An angle sensor reads a magnet on the tail of a small motor. The magnet needs a carrier. Heights are from the motor's rear face.

- Shaft tail: 4 mm diameter, ending at 5 mm. It is plain, without a flat.
- Motor boss around the shaft: 10 mm diameter, 1 mm high, standing still.
- Magnet: disc 6 x 2.5 mm, magnetised across its diameter. It must sit centred on the shaft's end.
- Sensor board: underside at 10 mm, with the chip hanging below it. Nothing may stand higher than the magnet's face.
- The cup around it all is about 18 mm wide inside.
- Up to 2,100 rpm, no load but its own inertia. Warm from the motor, dry.
- 1,500 a year.

Steel around the magnet would draw its field away from the sensor, so the carrier is brass, which also turns cleanly. It is a small stepped cup, 8 mm outside and 6 long.

Shaft bore and magnet pocket are bored in one chucking, which puts the magnet on the shaft's axis. Both are 0.04 mm over size, as room for adhesive; with so little torque, a bond is enough.

The pocket is 2.5 mm deep, as thick as the magnet. The magnet rests on the shaft's end, so its face lies at 7.5 mm, level with the rim and 2.5 mm below the board. The hub grips 3.5 mm of the shaft and stays 0.5 mm above the fixed boss.

The part in CadQuery (millimetres):

```python
"""Magnet hub. Brass cup that carries the encoder's magnet on the motor's tail.

Its own z = 0 is the end toward the motor, 1.5 mm above the motor's rear face; the magnet's pocket opens at the top.
"""

import cadquery as cq

LEAD_IN = 0.3
SHAFT_D = 4
HUB_D, HUB_L, MAGNET_D, MAGNET_T, BOND = 8, 6, 6, 2.5, 0.04


def turned(profile):
    """A solid of revolution about z from corners (diameter, z)."""
    return (
        cq.Workplane("XZ")
        .polyline([(d / 2, z) for d, z in profile])
        .close()
        .revolve(360, (0, 0), (0, 1))
    )


bore, pocket, floor = SHAFT_D + BOND, MAGNET_D + BOND, HUB_L - MAGNET_T

result = turned([(bore + 2 * LEAD_IN, 0), (HUB_D, 0), (HUB_D, HUB_L - LEAD_IN), (HUB_D - 2 * LEAD_IN, HUB_L),
                 (pocket, HUB_L), (pocket, floor), (bore, floor), (bore, LEAD_IN)])
```
